This is the hub of a 68 g indoor quadcopter kit, built and rebuilt by hand; 50,000 a year. Datum: plate centre, underside z = 0, top z = 6.

- Four arm stubs pass through vertically at (±24, ±24). They are crosses, 7.5 mm over the ribs; the 2.4 mm rib lies along the plate's diagonal. Each should hold with 15 to 30 N. A leg's end, 10 mm across, bears on the underside round each.
- Owners want spare places for the same beams, along the sides or at 45 degrees.
- A battery, 35 (x) x 20 x 7.5 mm, is pressed up against the underside at the centre and mustn't wander.
- Four pins at (±6, ±18) have a 2.2 mm octagonal peg from z = 3.75 to 0.75, under a 3.4 mm collar. They are pressed in once.
- Foam pads, 4 x 16 mm, rest on top at x = 23.8 and -18.8.

Worst load: 17 N upward at one leg.

Every beam place is the same octagonal socket, so I repeat it 5 x 5 at 12 mm pitch; the corners fall at ±24 mm. It is an ABS injection moulding, 58.5 mm square.

A 1 mm web at half height joins the sockets. Below it each socket is a skirt with a wall of about 1 mm, or 1.4 mm along the plate's rim, thin enough to flex. Near its lower end two pairs of flats close to 7.35 mm: a beam along the grid meets one pair, a diagonal beam the other. In the corners the sockets are turned so that the pads meet the 2.4 mm rib.

The mould parts on top of the web. Pins from both halves meet on the pads, so no slide is needed. Ribs tie neighbouring sockets together above and below the web.

Sixteen small holes lie between the sockets, four of them at the pin positions. Crush ribs in them close to 2.0 mm on the 2.2 mm peg. Six stops, reaching 3.5 mm below the plate, surround the battery with 0.6 mm of play.

The part in build123d (millimetres):

```python
"""Centre plate."""

import math
from build123d import *

BEAM = 7.5  # over the ribs of every beam
PLAY = 0.1  # between the wall of a seat and what it takes
CLUTCH = 0.15
SOCKET = BEAM + PLAY
GRIP, CRUSH_W = 0.2, 0.1  # interference and crest of the crush ribs for the pins, which are pressed in once
RIB_FLANK, RIB_RAMP = 30, 1.25  # of the crush ribs
LEAD_IN, SMALL_LEAD_IN = 0.5, 0.3
DRAFT = 0.5
GRID, CELLS = 12, 5
CELL, PLATE_H, WEB, WEB_TOP = 10.5, 6, 1, 3.75
PLATE_W, PLATE_CORNER = (CELLS - 1) * GRID + CELL, 2
BRIDGE = 2
PIN_BOSS, PIN_BOSS_H = 4.3, 2
SKIRT, SKIRT_RIB = 9.5, 1.2  # under the web each socket is a thin skirt, tied to the next by a rib
CLUTCH_TOP = 1.2  # the pads on a skirt reach so high
STOP_W, STOP_T, STOP_H, STOP_EDGE, STOP_PLAY = 3.6, 1.6, 3.5, 0.5, 0.6  # six stops round the battery
DECK_ANGLE = 45
PIN_D = 2
PEG, PEG_L = PIN_D + GRIP, WEB + PIN_BOSS_H  # an octagon under the collar, so that the tail passes the ribs unharmed
POUCH_L = 35
POUCH_W = 20
HANGING = (Align.CENTER, Align.CENTER, Align.MAX)


def octagon(flats, corner_radius=0):
    with BuildSketch(mode=Mode.PRIVATE) as outline:
        RegularPolygon(flats / 2, 8, major_radius=False, rotation=22.5)
        if corner_radius:
            fillet(outline.vertices(), corner_radius)
    return outline.sketch


def seat_rib(tip, crest, top, foot, flank=RIB_FLANK):
    """A rib along Z that points at the axis, with a crest of that width; it has a ramp above top."""
    sunk = 2 * LEAD_IN
    root = crest / 2 + sunk * math.tan(math.radians(flank))
    steps = [(tip + LEAD_IN, top + RIB_RAMP), (tip, top), (tip, foot)]
    with BuildSketch(mode=Mode.PRIVATE) as section:
        Polygon((0, crest / 2), (0, -crest / 2), (sunk, -root), (sunk, root), align=None)
    with BuildPart(mode=Mode.PRIVATE) as rib:
        loft([Pos(x, 0, z) * section.sketch for x, z in steps], ruled=True)
    return rib.part


def octagon_loft(steps):
    """Steps of size across the flats and height."""
    with BuildPart(mode=Mode.PRIVATE) as body:
        loft([Pos(0, 0, z) * octagon(flats) for flats, z in steps], ruled=True)
    return body.part


def opening(depth):
    """How much a drafted bore widens over that depth."""
    return 2 * depth * math.tan(math.radians(DRAFT))


def plate_bore():
    """The room for a beam in the plate. On the skirt two pairs of flats lean in as pads: a beam that lies along the grid meets one pair, a diagonal one the other."""
    with BuildSketch(mode=Mode.PRIVATE) as waist:
        add(octagon(SOCKET))
        for angle in (DECK_ANGLE, 2 * DECK_ANGLE):
            Rectangle(BEAM - CLUTCH, CELL, rotation=angle, mode=Mode.INTERSECT)
    top, under_web = (SOCKET + opening(z - CLUTCH_TOP) for z in (PLATE_H - LEAD_IN, WEB_TOP - WEB))
    steps = [(octagon(top + LEAD_IN), PLATE_H), (octagon(top), PLATE_H - LEAD_IN), (octagon(under_web), WEB_TOP - WEB),
             (waist.sketch, CLUTCH_TOP), (waist.sketch, LEAD_IN), (octagon(SOCKET + SMALL_LEAD_IN), 0)]
    with BuildPart(mode=Mode.PRIVATE) as bore:
        loft([Pos(0, 0, z) * outline for outline, z in steps], ruled=True)
    return bore.part


def pin_bore():
    """The room for a band pin's peg, from z = 0 down, with a lead-in and four crush ribs."""
    flats = PEG + PLAY
    rib = seat_rib((PEG - GRIP) / 2, CRUSH_W, -LEAD_IN, -PEG_L)
    with BuildPart(mode=Mode.PRIVATE) as bore:
        add(octagon_loft([(flats + SMALL_LEAD_IN, 0), (flats, -LEAD_IN), (flats, -PEG_L)]))
        with PolarLocations(0, 4):
            add(rib, mode=Mode.SUBTRACT)
    return bore.part


def plate_wall(outline, to):
    """A drafted wall from the top of the web, where it is widest, up or down to that height."""
    with BuildPart(mode=Mode.PRIVATE) as wall:
        extrude(Pos(0, 0, WEB_TOP) * outline, amount=abs(to - WEB_TOP), dir=(0, 0, to - WEB_TOP), taper=DRAFT)
    return wall.part


def strip(length, width):
    with BuildSketch(mode=Mode.PRIVATE) as outline:
        Rectangle(length, width)
    return outline.sketch


def battery_stop():
    with BuildPart(mode=Mode.PRIVATE) as stop:
        add(plate_wall(strip(STOP_W, STOP_T), -STOP_H))
        chamfer(stop.edges().group_by(Axis.Z)[0], STOP_EDGE)
    return stop.part


span = (CELLS - 1) * GRID
cell, bridge = plate_wall(octagon(CELL), PLATE_H), plate_wall(strip(span, BRIDGE), PLATE_H)
skirt, rib = plate_wall(octagon(SKIRT), 0), plate_wall(strip(span, SKIRT_RIB), 0)
stop, bore, pin_hole = battery_stop(), plate_bore(), pin_bore()
cells = [place.position for place in GridLocations(GRID, GRID, CELLS, CELLS).local_locations]
sockets = [Pos(p) * Rot(0, 0, 90 if p.X * p.Y < 0 else 0) for p in cells]  # in each corner, the pads lie along the arm
with BuildPart() as plate:
    with BuildSketch(Plane.XY.offset(WEB_TOP)) as web:
        Rectangle(PLATE_W - LEAD_IN, PLATE_W - LEAD_IN)
        chamfer(web.vertices(), PLATE_CORNER)
    extrude(amount=-WEB)
    with Locations(cells):
        add([cell, skirt])
    with PolarLocations((PLATE_W - SKIRT) / 2, 4), GridLocations(0, GRID, 1, CELLS):  # the rim keeps its full wall
        add(skirt)
    with PolarLocations(0, 2, angular_range=180), GridLocations(0, GRID, 1, CELLS):
        add([bridge, rib])
    with GridLocations(POUCH_L + 2 * STOP_PLAY + STOP_T, 0, 2, 1):
        add(stop, rotation=(0, 0, 90))
    with GridLocations(GRID, POUCH_W + 2 * STOP_PLAY + STOP_T, 2, 2):
        add(stop)
    with Locations(sockets):
        add(bore, mode=Mode.SUBTRACT)
    with Locations((0, 0, WEB_TOP)), GridLocations(GRID, GRID, CELLS - 1, CELLS - 1):
        Cylinder(PIN_BOSS / 2, WEB + PIN_BOSS_H, align=HANGING)
        add(pin_hole, mode=Mode.SUBTRACT)

result = plate.part
```
